This part links a twin-rod air cylinder to a tape blade. Datum: the centre of the outer face of the rods' end plate, cylinder extended. U is the push direction, V points to the blade, W away from the mounting plate.

- End plate: 41 mm along V, M3 threads at V ±16.
- Cylinder body: V ±21, from U -16 back to -68. It retracts 10 mm to cut.
- Ball guide carriage: centre V -35, U -24; its face at W 1.5 has four M3 threads, 15 mm apart along V and 16 along U.
- Blade: its back lies at V 29.5. Two 4.1 mm holes, at U -31 and U 4, W 0, take pins that drive it. It must be free to shift along V.
- Mounting plate: its back is at W -8.5.

The pull is 50 N. The blade's edge slants, so the cut runs across the tape from W -26.5 to W -77, and the guide and not the rods must take the twist. 100 a year.

The guide lies on one side of the cylinder and the blade on the other, so the holder is a U that straddles the body. It is milled from 6061 in three set-ups. The legs stand 48 mm apart, 3 mm clear of the body on each side.

An 8 mm bridge screws to the end plate. The leg on the guide is 7.5 mm thick and sits flat on the carriage. The blade's leg is 5 mm thick and 16 mm deep, and ends at V 29, so the blade floats 0.5 mm off it.

The offset tape load twists the blade, most of all at the cut's end, and the pins answer with 50 x 77 / 35 = 110 N each. On the 31 mm of free leg that gives 110 x 31 / (5 x 16² / 6) = 16 MPa. The weakest place is the neck between the bridge and the guide's leg, about 7 x 7.5 mm. With the whole twist taken as torsion it sees 50 x 77 / (0.21 x 7² x 7.5) = 50 MPa in shear, and 6061-T6 yields at about 160.

The pin holes are 3.98 mm for pressed 4 mm pins. The two bridge screws have clearance, so they can be tightened last and leave the rods without side load.

The part in CadQuery (millimetres):

```python
"""Blade holder. Straddles the cutter cylinder: the ball guide under one leg takes the cut's moment, and the other leg's pins draw the blade.

The origin is not the brief's datum: x = V + 219, y = U + 31, z = -18.5 - W.
"""

import cadquery as cq


def pair(middle, half):
    return (middle - half, middle + half)


CLEAR = {3: 3.4, 4: 4.5, 5: 5.5, 6: 6.6, 8: 9, 10: 11}
COUNTERBORE = {3: 6.5, 4: 8, 5: 9.5, 6: 11}
LEAD_IN, REAM_STOCK = 0.4, 0.1
TIGHT = 0.02
DOWEL_D = 4
HEAD_T = 10
HEAD_L = 246
CUTTER_AT = (219, -37)
CUTTER_T = 17
CUTTER_FACE = 31
HOLDER_T = 8
HOLDER_SCREW_X = pair(0, 16)
CUTTER_Z = -HEAD_T - CUTTER_T / 2
HOLDER_Z, HOLDER_END, BLADE_PINS = (-27.5, -11.5), HEAD_L + 2, [(0, CUTTER_Z), (35, CUTTER_Z)]
SLIDE_X = 184
SLIDE_BLOCK_Y = 7
SLIDE_H = 10
SLIDE_BLOCK_SCREWS = (2 * 7.5, 2 * 8)  # spacing in x and y

(back, front), (left, right), top = HOLDER_Z, pair(CUTTER_AT[0], 24), CUTTER_FACE + HOLDER_T
side, low = SLIDE_X - 11, SLIDE_BLOCK_Y - 13
pin_d = DOWEL_D - TIGHT

inside = [(left, low), (left, CUTTER_FACE), (right, CUTTER_FACE), (right, -27)]
part = (
    cq.Workplane("XY", origin=(0, 0, back))
    .polyline([*inside, (HOLDER_END, -27), (HOLDER_END, top), (left, top), (side, SLIDE_BLOCK_Y + 11), (side, low)])
    .close()
    .extrude(front - back)
    .edges("|Z")
    .edges(cq.selectors.BoxSelector((left - 1, CUTTER_FACE - 1, back), (right + 1, CUTTER_FACE + 1, front)))
    .fillet(3.2)
)

# Room for the slide block
slide_top = -HEAD_T - SLIDE_H
part = part.cut(
    cq.Workplane("XY", origin=(side, low, slide_top))
    .box(left - side, top - low, front - slide_top, centered=False)
)

# Slide block screws
part = (
    part.copyWorkplane(cq.Workplane("XY", origin=(SLIDE_X, SLIDE_BLOCK_Y, front)))
    .rarray(*SLIDE_BLOCK_SCREWS, 2, 2)
    .hole(CLEAR[3])
)

# Holder screws
part = (
    part.copyWorkplane(cq.Workplane("ZX", origin=(0, top, 0)))
    .pushPoints([(CUTTER_Z, CUTTER_AT[0] + x) for x in HOLDER_SCREW_X])
    .cboreHole(CLEAR[3], COUNTERBORE[3], 3, HOLDER_T)
)

# Reamed holes with a lead-in; the blind one has room under the reamer
part = (
    part.copyWorkplane(cq.Workplane("YZ", origin=(HOLDER_END, 0, 0)))
    .pushPoints(BLADE_PINS[:1])
    .cskHole(pin_d, pin_d + 2 * LEAD_IN, 90, HOLDER_END - right)
    .pushPoints(BLADE_PINS[1:])
    .cskHole(pin_d, pin_d + 2 * LEAD_IN, 90, 6)
    .pushPoints(BLADE_PINS[1:])
    .hole(pin_d - REAM_STOCK, 6 + 1)
)

result = part
```
